Laboratory staff lift a plastic block with sixteen full glass tubes, 0.55 kg in all, straight up out of a rack, and need something to hold it by. The block's rear face is 73.4 mm wide and 55 high, with pilot holes for 2.9 mm tapping screws on its middle line, 12 and 45 above its underside. The load's centre lies 52 mm in front of that face. The tubes reach 96 above the underside; just behind them the underside of a sliding carriage passes at 148, and rails on both sides leave 75 mm. It gets wet with solvent, and two go into each machine, 300 a year.

The free height is between the tubes' rims at 96 and the carriage at 148. A flat upright plate uses it well: it ends at 140, 8 mm under the carriage, and has a window from 108 to 132 that is 52 wide, room for the fingertips above the glass. The strips round the window are 8 mm wide.

Lifting from behind tips the block forward with 5.4 N × 52 mm = 0.28 N m. Across the two 8 mm strips of 1.52 mm sheet beside the window that is 46 MPa, about a quarter of what the metal yields at, and the two screws, 33 apart, feel some 9 N each. A thicker plate or a bent flange would gain nothing.

At 68 the plate is narrower than the block, so the rails never catch it. I laser cut it from 5052 aluminium, round the outer corners to 6 mm and the window's to 8, and tumble it because bare or gloved fingers pull on those edges. Anodising protects it from spills.

The part in CadQuery (millimetres):

```python
"""Block handle. Stands behind the tubes, under the carriage's keel."""

import cadquery as cq

SHEET = 1.52
CLEAR = {3: 3.4, 4: 4.5, 5: 5.5, 6: 6.6}

GRIP_W, GRIP_ZS, GRIP_WINDOW, GRIP_SCREWS = 68, (2, 140), (52, 108, 132), [(0, 12), (0, 45)]


def plate(width, z0, z1, r):
    """An upright sheet with rounded corners, its front face on y = 0."""
    return (
        cq.Workplane("XZ")
        .center(0, (z0 + z1) / 2)
        .rect(width, z1 - z0)
        .extrude(-SHEET)
        .edges("|Y")
        .fillet(r)
    )


screws = cq.Workplane("XZ").pushPoints(GRIP_SCREWS).circle(CLEAR[3] / 2).extrude(-SHEET)

handle = plate(GRIP_W, *GRIP_ZS, 6).cut(plate(*GRIP_WINDOW, 8)).cut(screws)

result = handle
```
